Each of two powered car seats needs a cover on its right side, over the frame and the backrest's hinge: ten a year.

Datum: the seat's middle plane y = 0, x rearward, z from the ground, with the seat 60 mm ahead of its rearmost place.
- Bonds to an aluminium side plate whose outer face is at y 238. The plate's lower rear corner has a radius of 40 about (1775, 471). Its window, x 1420 to 1690 and z 459 to 513, lets leads through.
- Hide the hinge at (1862, 550). Its arm's lower rear corner has a radius of 30 about (1870, 534).
- The cushion overhangs from z 545 upward, as far back as x 1785. The backrest swells out above z 640.
- Floor beams reach z 378, and the seat slides 200 over them.
- On one seat a fixed armrest stands at y 280.
- On the other seat two switches, 58 x 16 and 14 high, sit on the outside at (1455, 472) and (1524, 496), turned -3 and 50 degrees. Their leads go inward.
- Shoes will scrape it. Painted, no visible screws.

A flat cover that shoes hit wants a tough, solid piece, so I mill it from 20 mm ABS plate. All details are on the outer face, and one setting cuts them without a tool.

It reaches y 258, which leaves 22 mm to the armrest as the seat slides. The outline runs from about x 1303 to 1928. Its top stays at z 543 under the cushion, then rises to 615 behind it, over the hinge's pivot, still below the backrest's swell. The underside at z 405 clears the floor beams by 27.

The hinge sets the outline at the lower rear. With corners at (1846, 470) and (1920, 592), the hinge's arm would show 17 mm past the edge, and the side plate 5 mm. So the corners are at (1875, 460) and (1945, 592), which covers the arm with 9 mm to spare and the plate with 4.

A 7 mm chamfer round the outer edge lets shoes slide off. Two recesses, 6 deep, break up the surface. The front one takes both switches, which then stand 8 mm proud and are easy to find by hand. A 5 mm hole behind each passes its lead. Covers without switches have the same holes, so there is one part to make.

CAD program (FreeCAD, mm):

```python
"""Shield right. X is the brief's x, Y points down (y = -height above the ground), and Z points outward from the side plate's face at the brief's y 238."""

import math

import FreeCAD as App
import Part
from FreeCAD import Vector

SHIELD = [(1300, 543, 12), (1326, 440, 50), (1400, 405, 60), (1735, 410, 120), (1875, 460, 120), (1945, 592, 36), (1846, 620, 30), (1790, 543, 20)]
SHIELD_RECESSES = [[(1352, 528, 7), (1399, 462, 14), (1533, 452, 14), (1616, 528, 7)], [(1784, 506, 8), (1764, 444, 8), (1832, 486, 60), (1894, 588, 14), (1852, 602, 14), (1802, 540, 20)]]
RECESS_DEPTH, SHIELD_THICK, SHIELD_CHAMFER = 6, 20, 7
SEAT_SWITCHES = [(1455, 472, -3), (1524, 496, 50)]  # x, z, angle


def outline(points, z0):
    """A flat face; a corner is rounded by its third number."""
    corners = []
    for before, p, after in zip(points[-1:] + points, points, points[1:] + points[:1]):
        c, radius = Vector(p[0], -p[1], z0), p[2]
        a, b = ((Vector(q[0], -q[1], z0) - c).normalize() for q in (before, after))
        half = a.getAngle(b) / 2
        run = radius / math.tan(half)
        middle = c + (a + b).normalize() * (radius / math.sin(half) - radius)
        corners.append((c + a * run, middle, c + b * run))
    edges = []
    for corner, following in zip(corners, corners[1:] + corners[:1]):
        edges.append(Part.Arc(*corner).toShape())
        edges.append(Part.makeLine(corner[-1], following[0]))
    return Part.Face(Part.Wire(edges))


def prism(points, z0, z1):
    return outline(points, z0).extrude(Vector(0, 0, z1 - z0))


def make_shield_right():
    piece = prism(SHIELD, 0, SHIELD_THICK)
    top_edges = [e for e in piece.Edges if e.CenterOfMass.z > SHIELD_THICK - 0.01]
    piece = piece.makeChamfer(SHIELD_CHAMFER, top_edges)
    for recess in SHIELD_RECESSES:
        piece = piece.cut(prism(recess, SHIELD_THICK - RECESS_DEPTH, SHIELD_THICK))
    for x, z, _ in SEAT_SWITCHES:
        piece = piece.cut(Part.makeCylinder(5 / 2, SHIELD_THICK + 2, Vector(x, -z, -1)))
    return piece


result = make_shield_right()
Part.show(result)
```
